Two of these locate a robot's cast foot on its steel mounting plate, 770 mm apart, while a crane lowers the robot. Each stands in a reamed 25 mm hole, 20 mm deep in the plate, and enters a reamed 25 mm hole, 22 mm deep in the foot; the two faces meet. Bolts carry the working loads. When a robot is exchanged, the plate stays with both of these in place, and the new arm must stand within 0.5 mm of its true place at 3.5 m. We need 600 a year.

The sleeve must stay in the plate and let go of the foot, so its two halves need different fits in holes of the same size. The lower 20 mm is turned to 25.08 mm and pressed in. The upper 18 mm is 24.94 mm, which leaves 0.06 mm of play and 4 mm of free depth above it.

Over 770 mm that play lets the robot turn by 0.06/770, or 0.27 mm at 3.5 m, inside the 0.5 mm allowed.

Along the line between the sleeves the same play is too little for two round holes. The foot would go on only while its 770 mm and the plate's agree within 0.06 mm, and a foot 10 °C colder than the plate is 0.09 mm short. The foot's designer is therefore asked to make one of its two holes a slot along that line, 25 mm wide, 27 mm long and 22 mm deep. It gives its sleeve 1 mm each way. Across the line it is as close as the round hole, so the 0.27 mm holds and both sleeves can be the same round piece.

C45 bar is strong enough for knocks from a hanging load. A 16 mm bore leaves a 4.5 mm wall. The ends have 0.8 mm chamfers, which start the press fit below and lead the foot on above. Both diameters are turned on a lathe and the piece is blackened against rust.

The model, in CadQuery:

```python
"""Guide sleeve."""

import cadquery as cq

LEAD = 0.8  # lead-in chamfers
PLAY = 0.06  # off the diameter of a pilot or a journal
DRIVE = 0.08

result = (
    cq.Workplane("XY")
    .workplane(offset=-20)
    .circle(12.5 + DRIVE / 2)
    .extrude(20)
    .faces(">Z")
    .workplane()
    .circle(12.5 - PLAY / 2)
    .extrude(18)
    .faces(">Z")
    .workplane()
    .hole(2 * 8)
    .faces("<Z or >Z")
    .edges()
    .chamfer(LEAD)
)
```
